Each switch rotor holds a live pack of copper knives, steel channels and flat springs. We need the pin that keeps this pack centred in the rotor; 4,000 a year.

Measure from the rotor's middle, along its axis. The pack's holes are 6.2 mm. The rotor's end walls lie between 29 and 32 mm on both sides. The wall toward the drive has a 6.1 mm hole, the far one 5.3 mm. The pin goes in from the drive side, before the rotor enters its housing. A steel clasp takes the springs' force, so the pin only locates.

On the drive side a steel hub of 24 mm diameter ends at 36 mm, inside a rotor collar of 32 mm bore. From the pack to that hub the way through air must be at least 14 mm, for reinforced insulation at 8 kV impulse. Beyond the far wall 10 mm are free. The pack runs warm, in rooms up to 40 °C.

The pin passes through live parts and must insulate, so it is moulded in flame-retardant glass-filled polyamide, in one piece with its own snap.

The shank is 6 mm. A 16 mm slit splits its end into two prongs, whose barbs spring out behind the far wall; a 5.2 mm neck, 3.2 mm long, sits in that wall. The slit closes in one direction only, so the barbs are flattened to 4 mm across the other. Left round at 6 mm, they could not pass the 5.3 mm hole. Each prong bends about 0.5 mm. It is a segment of the round shank, 2.1 mm thick, and its outer skin lies 1.2 mm from the neutral axis: 3 × 1.2 × 0.5 / 13² = 1.1 % strain.

The head is 28 mm wide and 2 mm thick. It makes the air path run 3 mm through the wall, 11 mm under the head, 2 mm round its rim and 3 mm to the hub, about 19 mm in all. A small head would leave the hub only a few millimetres from the hole.

Two flutes leave a 2 mm web along the shank, so that it cools as evenly as the head.

The model, in CadQuery:

```python
"""Locking pin. Fluted, with a slit end whose flat-sided barbs snap out behind the rotor's wall. Its wide head covers the hole on the mechanism's side,
so that the way through air from the live pack to the driver's steel is over 14, as reinforced insulation for 8 kV asks."""

from math import radians, tan
import cadquery as cq

DRAFT = 0.5
FINGER_X = 13
FINGER_W = 10
KNIFE_T = 4
PACK_PIN = 6
IRON_T = 2.5
CLASP_T = 1.5
PIN_HEAD = 2
PIN_HEAD_D = 28
PIN_NECK = 5.2
BARB_W = 4
BOW_ROOM = 2 * (FINGER_X - FINGER_W / 2 - KNIFE_T - IRON_T)
IRON_X = FINGER_X + FINGER_W / 2 + KNIFE_T
PACK_X = IRON_X + IRON_T + BOW_ROOM
ROTOR_WALL = 3
ROTOR_END = PACK_X + CLASP_T + ROTOR_WALL


def lean(depth, draft=DRAFT):
    """How far a drafted face falls back over a depth."""
    return depth * tan(radians(draft))


r, neck, shoulder = PACK_PIN / 2, -ROTOR_END - 0.1, ROTOR_WALL - ROTOR_END + 0.1
rim, top = PIN_HEAD_D / 2, ROTOR_END + PIN_HEAD

# profile of (place on the axis, radius)
part = (
    cq.Workplane("XY")
    .polyline([
        (neck - 3, 0), (neck - 3, r - 0.9), (neck - 0.5, r), (neck, r), (neck, PIN_NECK / 2), (shoulder, PIN_NECK / 2), (shoulder, r),
        (ROTOR_END, r), (ROTOR_END, r + 2), (ROTOR_END + lean(rim), rim), (top - lean(rim), rim), (top, r + 2), (top, 0),
    ])
    .close()
    .revolve(360, (0, 0, 0), (1, 0, 0))
)

# flat sides of the barbs
flat = cq.Workplane("XY", origin=(neck - 1.5, 0, BARB_W / 2)).box(3, PACK_PIN, r - BARB_W / 2, centered=(True, True, False))

# slit end, widening outward from the middle
slit = cq.Workplane("XY", origin=(neck, 0, 0)).slot2D(26, 1.8).extrude(PACK_PIN, taper=-2)

# flute with a rounded floor
flute = (
    cq.Workplane("XY", origin=(7.25, 0, 1))
    .slot2D(48.5, 1.8)
    .extrude(PACK_PIN - 1, taper=-2)
    .faces("<Z")
    .edges()
    .fillet(0.6)
)

for tool in (flat, slit, flute):
    part = part.cut(tool).cut(tool.mirror("XY"))

result = part
```
